Where an arm leaves its column, a collar joins two bellows and travels with the arm, and this part ties that collar to the arm's root. From the column's axis and the arm's centre height, the collar's outer outline has corners at (-164, 0), (-138, ±203), (92, ±182) and (244, 0), rounded by 1050, 60, 400 and 76 mm; its wall is 1.9 mm thick. The arm's root is a bar from x = -118 to -99, 220 mm wide, with its top at z = 50.8. The upper bellows' frame begins at z = 54.0. The folds reach 42 mm inward from the outline, and the carriage's front face at x = -99 rises through the middle. Each bellows weighs about 2 kg. The hall is dusty, and 60 a year are made.

Only 3.2 mm is free between the arm's root and the bellows' frame, so the part is a flat plate of 3.04 mm. The load is a few kilograms of fabric, which DC01 carries. Laser cutting gives the curved outline directly.

The outer edge is set in by 1.9 mm to fit inside the collar's wall, where it is welded from below; then both are powder coated. The top must stay free of weld, as the upper bellows' frame sits only 0.16 mm above it, close inside the wall.

The opening follows the outline 42 mm in, so the rim is about 40 mm wide and does not reach past the folds into the column's works. In front the opening stops at x = -102, 3 mm clear of the carriage's face. That leaves a strip some 50 mm deep, whose rear edge lies on the arm's root. Four M6 screws at x = -110, 44 mm apart, hold it there from above, where they can be reached before the upper bellows goes on.

CAD program (CadQuery, mm):

```python
"""Collar plate."""

import cadquery as cq

T_SHEET = 1.9
T_PANEL = 3.04
CLEAR = {3: 3.4, 4: 4.5, 5: 5.5, 6: 6.6, 8: 9.0, 10: 11.0, 12: 13.5, 16: 17.5}

COLUMN_PLAN = [(-164, 0, 1050), (-138, -203, 60), (92, -182, 400), (244, 0, 76), (92, 182, 400), (-138, 203, 60)]
COLLAR_FRONT = -102
FOLD_IN = 42
RAIL_X = -41
RUNNER_H = 40
CARRIAGE_BACK, CARRIAGE_T = RAIL_X - RUNNER_H, 18  # faced on both sides
CARRIAGE_FRONT = CARRIAGE_BACK - CARRIAGE_T
LINK_H = 101.6
FORK_IN = LINK_H / 2
COLLAR_SCREWS_Y = (-66, -22, 22, 66)


def directions(plan, k):
    """The unit vectors into and out of corner k of a plan."""
    before, here, after = (cq.Vector(*plan[i % len(plan)][:2]) for i in (k - 1, k, k + 1))
    return (here - before).normalized(), (after - here).normalized()


def inset(plan, by):
    """The convex anticlockwise plan [(x, y, radius)], moved inward."""
    moved = []
    for k, (x, y, r) in enumerate(plan):
        a, b = directions(plan, k)
        shift = (cq.Vector(-a.y, a.x) + cq.Vector(-b.y, b.x)) * (by / (1 + a.dot(b)))
        moved.append((x + shift.x, y + shift.y, r - by))
    return moved


def bends(plan):
    """The start, middle and end of the arc that rounds each corner of a plan."""
    arcs = []
    for k, (x, y, r) in enumerate(plan):
        here = cq.Vector(x, y)
        a, b = directions(plan, k)
        run = r * (a.cross(b).z / (1 + a.dot(b)))
        start = here - a * run
        centre = start + cq.Vector(-a.y, a.x) * r
        arcs.append((start, centre + (here - centre).normalized() * r, here + b * run))
    return arcs


def outline(plan):
    """The closed wire of a plan with its corners rounded, at the plate's underside."""
    (start, middle, end), *others = bends(plan)
    wire = (
        cq.Workplane("XY", origin=(0, 0, FORK_IN))
        .moveTo(start.x, start.y)
        .threePointArc(middle, end)
    )
    for start, middle, end in others:
        wire = wire.lineTo(start.x, start.y).threePointArc(middle, end)
    return wire.close()


COLLAR_SEAT = [(CARRIAGE_FRONT - 11, y) for y in COLLAR_SCREWS_Y]

# the opening stops at the collar's front
opening = (
    outline(inset(COLUMN_PLAN, FOLD_IN))
    .extrude(T_PANEL)
    .intersect(
        cq.Workplane("XY", origin=(COLLAR_FRONT, 0, FORK_IN))
        .box(500, 500, T_PANEL, centered=(False, True, False))
    )
)

plate = (
    outline(inset(COLUMN_PLAN, T_SHEET))
    .pushPoints(COLLAR_SEAT)
    .circle(CLEAR[6] / 2)
    .extrude(T_PANEL)
    .cut(opening)
)

result = plate
```
